Two circuit boards in a motor inverter lie 15 mm apart and are joined by sixteen pins; this is the insulating body on the underside of the upper board that receives them. The pins are 0.5 mm square, in two rows of eight at 2 mm pitch both ways, and rise 3.5 mm above a header whose top is 10.5 mm above the lower board. The upper board is lowered blind and may sit 0.3 mm off to any side; the pins carry signals and a 15 V supply at 50 mA, the air round them reaches 90 °C, and 3,000 bodies are needed a year.

The boards' spacing leaves 15 - 10.5 = 4.5 mm, so the body is 4.5 mm high and rests on the header when the boards are home. It is moulded in flame-retardant PBT with glass fibre, which holds its pitch at 90 °C.

Blind fitting decides the lower face. Each hole, 0.7 mm square there, opens in a funnel that is 1.5 mm wide and 0.5 mm deep, so a pin is caught up to 0.5 mm off centre, more than the 0.3 mm asked for. Funnels any wider would soon meet, because only 0.5 mm is left between them at 2 mm pitch.

The holes run right through the body, and the pins end 4.5 - 3.5 = 1 mm short of the upper board. Outside, the body is 4 x 16 mm, just the area of its pins.

Plain holes with a closed top couldn't join the boards: at the pins' own 0.5 mm they would leave neither play nor room for a spring contact, and the top would let no contact through to the upper board. So each hole is a chamber 1.2 mm square, from 1 mm above the lower face out through the top, for a sprung contact whose tail is soldered to the upper board; below it, the hole is 0.7 mm wide, so that the pin has 0.1 mm of play on each side. The pin reaches 2.5 mm into the chamber. That leaves walls of 0.8 mm between the chambers and 0.4 mm outside them. The contacts are pressed in from above, and their barbs grip the chambers' walls, which holds the body to the upper board.

The model, in build123d:

```python
"""Stacker socket."""

from build123d import *

LEAD_IN = 0.5
CHAMBER_W, CHAMBER_Z = 1.2, 1  # room for a sprung contact, open toward the upper board
STACKERS, STACKER_PITCH, STACKER_SOCKET_H = {"Power": (132, 15, 8), "Bus": (183, 17.5, 12)}, 2, 4.5  # x, y, rows
UP = (Align.CENTER, Align.CENTER, Align.MIN)
(*power_stack, power_rows), (*bus_stack, bus_rows) = STACKERS.values()
rows = power_rows

with BuildPart() as socket:
    Box(2 * STACKER_PITCH, rows * STACKER_PITCH, STACKER_SOCKET_H, align=UP)
    with GridLocations(STACKER_PITCH, STACKER_PITCH, 2, rows):
        Box(0.7, 0.7, STACKER_SOCKET_H, align=UP, mode=Mode.SUBTRACT)  # 0.1 of play on each side of a pin
        with Locations((0, 0, CHAMBER_Z)):
            Box(CHAMBER_W, CHAMBER_W, STACKER_SOCKET_H - CHAMBER_Z, align=UP, mode=Mode.SUBTRACT)
        Wedge(1.5, LEAD_IN, 1.5, 0.4, 0.4, 1.1, 1.1, rotation=(90, 0, 0), align=(Align.CENTER, Align.MIN, Align.CENTER), mode=Mode.SUBTRACT)  # funnels find the pins

result = socket.part
```
